- Cover for a satellite receiver and compass on top of a drone. Radio signals have to pass through it.
- Datum: underside of the housing's base, on its axis, z up.
- Base: 46 mm across, rim at z = 5. A lip stands on it, 43.8 mm across outside, up to z = 6.2.
- Receiver board: 40 mm across, top face at z = 4.2, with 2.5 mm holes on a radius of 17.5 mm at 70, 190 and 310 degrees. The cover also holds the board down.
- On the board is an aerial 25 x 25 mm, up to z = 8.2, with one side facing 70 degrees.
- Tapping screws 2.2 x 6.5 mm come from below; their heads seat at z = 1.9.
- It may be knocked sideways with 30 N.
- 1,000 a year, dry air, sunlight.

Metal would blind the aerial, so the cover is plastic: ABS, moulded in a two-plate tool with no slides. The outside leans inward by 0.4 mm for release.

Walls and roof are 2 mm. With its top at z = 11.5, the roof's inside clears the aerial's corners by 0.9 mm. The upper edge is rounded at 4.5 mm. Sunlight will yellow the ABS and also make it brittle, so that in time a knock could crack the cover. Before it is made, the material must change to ASA, which stands sunlight, lets the signals through and shrinks about as much in the mould.

Inside the rim a rebate fits over the base's lip with 0.1 mm all round, and this takes a sideways push off the screws.

Three bosses reach down past the rim to z = 4.2 and clamp the board to its seat, so the same screws close the housing and hold the receiver. Each boss is 4.6 mm across; two of them pass the aerial's sides by only about 0.3 mm, so they can't be fatter. The 1.9 mm pilot leaves a 1.35 mm wall. The screws reach 4.2 mm into the bosses, and the pilot runs 0.7 mm past their tips. Their points take up about 1.8 mm of this, so only 2.4 mm is full thread. That's short but enough: a knock of 30 N at the top, 6.5 mm above the rim, pulls on a screw 40.5 mm from the far rim with about 5 N (30 x 6.5 / 40.5), and the thread holds many times that.

CAD program (CadQuery, mm):

```python
"""Puck dome."""

import math
import cadquery as cq

DRAFT = 1
CASE_LIP = (0.9, 1.2)
BOSS_D, BOSS_PILOT = 4.6, 1.9
PUCK_D = 46
PUCK_BASE_H = 5
PUCK_H = 11.5
PUCK_WALL = 2
PUCK_SCREW_R, PUCK_SCREW_ANGLE, PUCK_SCREWS = 17.5, 70, 3
PUCK_SEAT_Z = 3.2
SATELLITE_T = 1


def lean(height, draft=DRAFT):
    return height * math.tan(math.radians(draft))


def rounded_outline(corners):
    """A face through corners (x, y, radius)."""
    points = [c[:2] for c in corners]
    outline = cq.Sketch().polygon(points + points[:1])
    for x, y, radius in corners:
        if radius:
            outline = outline.reset().vertices(cq.selectors.NearestToPointSelector((x, y, 0))).fillet(radius)
    return outline.reset()


r, inner, rebate = PUCK_D / 2, PUCK_D / 2 - PUCK_WALL, PUCK_BASE_H + CASE_LIP[1] + 0.2
profile = rounded_outline([(0, PUCK_H - PUCK_WALL, 0), (inner - 0.3, PUCK_H - PUCK_WALL - 0.5, 2), (inner, rebate, 0),
                           (inner + CASE_LIP[0] + 0.1, rebate, 0), (inner + CASE_LIP[0] + 0.1, PUCK_BASE_H, 0),
                           (r, PUCK_BASE_H, 0), (r - 0.4, PUCK_H - 0.6, 4.5), (0, PUCK_H, 0)])
dome = cq.Workplane("XZ").placeSketch(profile).revolve(360, (0, 0, 0), (0, 1, 0))

board_top, roof = PUCK_SEAT_Z + SATELLITE_T, PUCK_H - PUCK_WALL - 0.4
boss = cq.Solid.makeCone(BOSS_D / 2, BOSS_D / 2 + lean(roof - board_top), roof - board_top + 0.5)
pilot = cq.Solid.makeCone(BOSS_PILOT / 2, BOSS_PILOT / 2 - lean(roof - board_top), roof - board_top)
screws = cq.Workplane("XY", origin=(0, 0, board_top)).polarArray(PUCK_SCREW_R, PUCK_SCREW_ANGLE, 360, PUCK_SCREWS)
dome = dome.union(screws.eachpoint(lambda loc: boss.moved(loc), True))
dome = dome.cut(screws.eachpoint(lambda loc: pilot.moved(loc), True))

result = dome
```
